All the electronics of a small remote-control loader plug into or are soldered to this one board. Datum: midway between the rear fixing screws; x forward, y left, in mm.
- Posts: 2 mm screws at x 0 and 46, y ±18.6.
- Room: cab walls at y ±22.2; six motor wires must pass down beside the right edge. At the rear the board comes down past two housing lugs, which leave it y ±18.3 behind x -7.8 and end its room at x -9.3.
- Controller, hung underneath: 48.3 × 25.4, two rows of 19 pins 22.86 apart, USB forward.
- Two motor drivers, 18.5 × 16: two rows of 6 pins, 15.24 apart.
- Converter, 3 pins; two servo headers of 3; lamp header of 2; all at 2.54 pitch.
- Four terminal blocks: 2 pins at 5. Pack socket: 2 pins at 2.5. Slide switch: 3 pins at 4.7, near the front.
- Supply: 7.4 V, 2.6 A at most, through a 3 A fuse, the slide switch and a MOSFET against reversal, all on the board.
- Also on the board: a 0.2 A resettable fuse for each of the two drive motors, 12 ohms in series with the lift motor, a MOSFET for the lamps, and a divider through which the controller reads the pack.
- 60 a year.

Everything has to fit between two cab walls, so the parts go on both faces. The controller hangs below, lengthwise with its USB socket forward. Drivers, converter, switch and connectors stand on top. That keeps the board to 58 × 42.8 mm, 0.8 mm from each wall.

The four terminal blocks form a row along the right edge. Between the screw lugs that edge is set back to y -18, which leaves the motor wires a way down. Servo, lamp and pack connectors line the left edge, away from them.

The board is two-layer FR4, 1.6 mm thick, etched and drilled. Holes are 1 mm for header pins, 1.3 mm for the blocks and 1.6 mm for the switch's flat tags. The fuses, MOSFETs and resistors are surface-mounted and need no holes. The screw holes are 2.2 mm, and the outline's corners are rounded to 1 mm.

The model, in CadQuery:

```python
"""Carrier board."""

import cadquery as cq

BOARD_T = 1.6
PIN = 2.54
BOARD_SCREWS = [(x, y) for x in (0, 46) for y in (-18.6, 18.6)]
BOARD_OUTLINE = [(-9, -18), (-2.9, -18), (-2.9, -21.4), (2.9, -21.4), (2.9, -18), (43.1, -18), (43.1, -21.4), (49, -21.4), (49, 21.4), (-2.9, 21.4), (-2.9, 8.5), (-9, 8.5)]
CONTROLLER_AT = (23.5, 3)
CONTROLLER_PINS = 19
CONTROLLER_ROWS = 9 * PIN
DRIVER_AT = [(0.9, 0.6), (20.2, 0.6)]
DRIVER_ROWS = 6 * PIN
CONVERTER_AT = (34.2, -0.5)
SWITCH_AT = (45.2, 3)
SWITCH_PITCH = 4.7
BLOCK_PITCH = 5
BLOCK_AT = [(23 + (k - 1.5) * (2 * BLOCK_PITCH + 0.1), -14) for k in range(4)]
SERVO_HEADER_AT, LAMP_HEADER_AT, PACK_SOCKET_AT = [(8, 18.6), (17.2, 18.6)], (25.2, 18.6), (35, 18.1)
PACK_PITCH = 2.5


def row(count, pitch):
    return [(k - (count - 1) / 2) * pitch for k in range(count)]


CONTROLLER_ROW = [(x, 0) for x in row(CONTROLLER_PINS, PIN)]
SOCKET_AT = [(CONTROLLER_AT[0], CONTROLLER_AT[1] + y) for y in (CONTROLLER_ROWS / 2, -CONTROLLER_ROWS / 2)]
DRIVER_PINS = [(x, y) for x in row(2, DRIVER_ROWS) for y in row(6, PIN)]
CONVERTER_PINS = [(0, y) for y in row(3, PIN)]
SWITCH_PINS = [(0, y) for y in row(3, SWITCH_PITCH)]
BLOCK_PINS = [(x, 0) for x in row(2, BLOCK_PITCH)]
SERVO_PINS, LAMP_PINS = ([(x, 0) for x in row(count, PIN)] for count in (3, 2))
PACK_PINS = [(x, 0) for x in row(2, PACK_PITCH)]
PIN_DRILL, BLOCK_DRILL, SWITCH_DRILL = 1, 1.3, 1.6
BOARD_DRILLS = [  # places, pins, drill
    (SOCKET_AT, CONTROLLER_ROW, PIN_DRILL),
    (DRIVER_AT, DRIVER_PINS, PIN_DRILL),
    ([CONVERTER_AT], CONVERTER_PINS, PIN_DRILL),
    ([SWITCH_AT], SWITCH_PINS, SWITCH_DRILL),
    (BLOCK_AT, BLOCK_PINS, BLOCK_DRILL),
    (SERVO_HEADER_AT, SERVO_PINS, PIN_DRILL),
    ([LAMP_HEADER_AT], LAMP_PINS, PIN_DRILL),
    ([PACK_SOCKET_AT], PACK_PINS, PIN_DRILL),
]

board = (
    cq.Workplane("XY")
    .polyline(BOARD_OUTLINE)
    .close()
    .extrude(BOARD_T)
    .edges("|Z")
    .fillet(1)
    .faces(">Z")
    .workplane(origin=(0, 0, 0))
    .pushPoints(BOARD_SCREWS)
    .hole(2.2)
)
for places, pins, drill in BOARD_DRILLS:
    points = [(x + px, y + py) for x, y in places for px, py in pins]
    board = board.faces(">Z").workplane(origin=(0, 0, 0)).pushPoints(points).hole(drill)

result = board
```
